- Job: carries the cable pulley of a prosthetic hand, holds the fixed end of its closing spring, and lets a fitter wind that spring from outside.
- Datum: inner face of the chassis plate; plus is toward the cover.
- Chassis: 6.00 mm reamed hole, from -3.42 to 0.
- Index plate: lies on the chassis's outer face, 1.9 mm thick, with a 4.7 mm square hole.
- Pulley bush: 6 mm bore that closes slightly when pressed in; it ends at 20.9 and must be kept from rising.
- Spring spacer: sits round the bush and turns with the pulley, 7.5 mm bore; it also ends at 20.9 and must be kept from rising.
- Spring anchor: 3.42 mm thick, 6.2 mm square hole, between bush and cover.
- Cover: from 26 to 27.9, with a 5.6 mm hole.
- It goes in from the cover's side, through the bush.
- Loads: 2.5 N·m from anchor to index plate; 250 N from the cable at 2.95.
- Greased once, for life. 500 a year.

The axle is a journal and a torsion bar in one. I turn it from 420 stainless, mill the squares and slot, harden it to 48 HRC and grind the journal to 5.94 mm, which leaves play after the bush has closed.

- **Foot:** a 4.5 mm square that stays within the journal's diameter, so it passes through bush and chassis. It is the weakest place in torsion: 2500 / (0.208 × 4.5³) = 132 MPa, low for hardened steel.
- **Head:** a 9 mm disc, 1.2 mm thick, with its underside at 21.0. It keeps bush and spacer down with 0.1 mm to spare.
- **Anchor seat:** a 6 mm square above the disc. Its 8.5 mm diagonal fits in the 9 mm head, so the corners are whole.
- **Neck:** 5.5 mm, through the cover and 1 mm proud. The shoulder under the cover keeps the axle in. A slot 1.2 mm wide and 1.6 mm deep takes the screwdriver.

CAD program (FreeCAD, mm):

```python
"""Pulley axle. One square takes the spring's torque from the anchor, the other hands it to the index plate; a screwdriver in its slot winds the spring."""

import FreeCAD as App
import Part
from FreeCAD import Vector

RUN_PRESSED = 0.06  # the journal under the reamed bore of a turned bush, which closes as it is pressed in
END_PLAY = 0.1
EDGE = 0.3  # lead-in chamfers
GAP = 26
CHASSIS_T = 3.42
STRIP_T = 1.9
AXLE_D, AXLE_HEAD_D, AXLE_HEAD, AXLE_NECK_D, AXLE_PROUD, DRIVER_SLOT, DRIVER_DEPTH = 6, 9, 1.2, 5.5, 1, 1.2, 1.6
SQUARE = 4.5
SQUARE_LENGTH = 3.2
ANCHOR_SQUARE = 6
ANCHOR_SEAT = 3.7
ANCHOR_LAYER = GAP - END_PLAY - ANCHOR_SEAT
HEAD_LAYER = ANCHOR_LAYER - AXLE_HEAD  # the axle's head keeps bush and spacer down, and the cover keeps the axle


def stepped(start, *steps):
    """Half the section of a round piece, from start along Z through steps of (diameter, length); both ends are chamfered."""
    points, z = [], start
    for diameter, length in steps:
        points += [(diameter / 2, z), (diameter / 2, z + length)]
        z += length
    first, last = points[0][0], points[-1][0]
    return [(0, start), (first - EDGE, start), (first, start + EDGE), *points[1:-1], (last, z - EDGE), (last - EDGE, z), (0, z)]


def turned(section):
    points = [Vector(x, 0, z) for x, z in section]
    profile = Part.Face(Part.makePolygon(points + points[:1]))
    return profile.revolve(Vector(0, 0, 0), Vector(0, 0, 1), 360)


AXLE_FOOT, AXLE_TIP = -CHASSIS_T - STRIP_T - AXLE_PROUD, GAP + STRIP_T + AXLE_PROUD
AXLE_SECTION = stepped(AXLE_FOOT, (AXLE_D - RUN_PRESSED, HEAD_LAYER - AXLE_FOOT), (AXLE_HEAD_D, AXLE_HEAD + ANCHOR_SEAT), (AXLE_NECK_D, AXLE_TIP - GAP + END_PLAY))

piece = turned(AXLE_SECTION)
for start, length, square in ((AXLE_FOOT, SQUARE_LENGTH, SQUARE), (ANCHOR_LAYER, ANCHOR_SEAT, ANCHOR_SQUARE)):
    around = Part.makeCylinder(AXLE_HEAD_D, length, Vector(0, 0, start))
    core = Part.makeBox(square, square, length, Vector(-square / 2, -square / 2, start))
    piece = piece.cut(around.cut(core))
slot = Part.makeBox(AXLE_HEAD_D, DRIVER_SLOT, DRIVER_DEPTH, Vector(-AXLE_HEAD_D / 2, -DRIVER_SLOT / 2, AXLE_TIP - DRIVER_DEPTH))
piece = piece.cut(slot)

result = piece.removeSplitter()
Part.show(result)
```
